At its free end a scrub roller turns on a fixed journal that comes away with a small cover plate, so that the roller can be drawn out sideways. Design that journal.

Count from the inner face of the cover plate, going into the roller. The plate is 5 mm thick and has a 6.6 mm hole for an M6 screw from outside. The roller's bearing, 12 mm bore and 8 mm wide, lies from 44 to 52 mm. It is pressed into the roller, so its outer ring turns. The roller needs 1 mm of end float. On the way in there is a clear bore of 27.9 mm or more.

The bearing carries up to 135 N across the axis. The place is wet with detergent. Cleaners take it out by hand, often. 1,200 a year.

Detergent and frequent handling call for stainless steel; 303 turns cleanly, and the piece is a plain lathe job from bar.

The journal is 11.97 mm, a slip fit in the bearing. The inner ring stands still here, so it needs no press, and the cleaner can pull the stub out by hand. The journal ends at 51.5 mm, and its shoulder stands at 43 mm, 1 mm short of the bearing. That is the end float.

The rest is a 16 mm shank. 135 N at 48 mm is 6.5 N m at the foot, and round the M6 hole the modulus is 394 mm³, so the stress is 16 MPa. The diameter really serves the foot: a broad face that one screw can hold square on the plate. The thread is 12 mm deep in a 15 mm hole. Small lead-ins help the journal find the bearing.

The part in OpenSCAD (millimetres):

```openscad
// Idler stub. Its foot on the cover plate is z = 0, and it reaches into the roller toward -z.

$fn = 96;

PITCH = 1;  // M6
LEAD_IN = 0.5;
IDLER_STUB = [-51.5, [[11.97, -43], [16, 0]]];  // it slips into the roller's bearing, with 1 mm of end float
STUB_THREAD = [12, 15];
eps = 0.01;

// Blind tapped hole, going along +z.
module tapped(d, thread, drilled) {
    core = d - PITCH;
    rotate_extrude()
        polygon([
            [0, -eps], [d / 2, -eps], [d / 2, thread],
            [core / 2, thread], [core / 2, drilled],
            [0, drilled + core * 0.3]
        ]);
}

// Two steps, with a lead-in on each corner that stands out.
module turned(outside) {
    start = outside[0];
    tip = outside[1][0];
    body = outside[1][1];
    r = tip[0] / 2;
    R = body[0] / 2;
    rotate_extrude()
        polygon([
            [0, start], [r - LEAD_IN, start], [r, start + LEAD_IN],
            [r, tip[1]], [R - LEAD_IN, tip[1]], [R, tip[1] + LEAD_IN],
            [R, body[1] - LEAD_IN], [R - LEAD_IN, body[1]], [0, body[1]]
        ]);
}

difference() {
    turned(IDLER_STUB);
    rotate([180, 0, 0])
        tapped(6, STUB_THREAD[0], STUB_THREAD[1]);
}
```
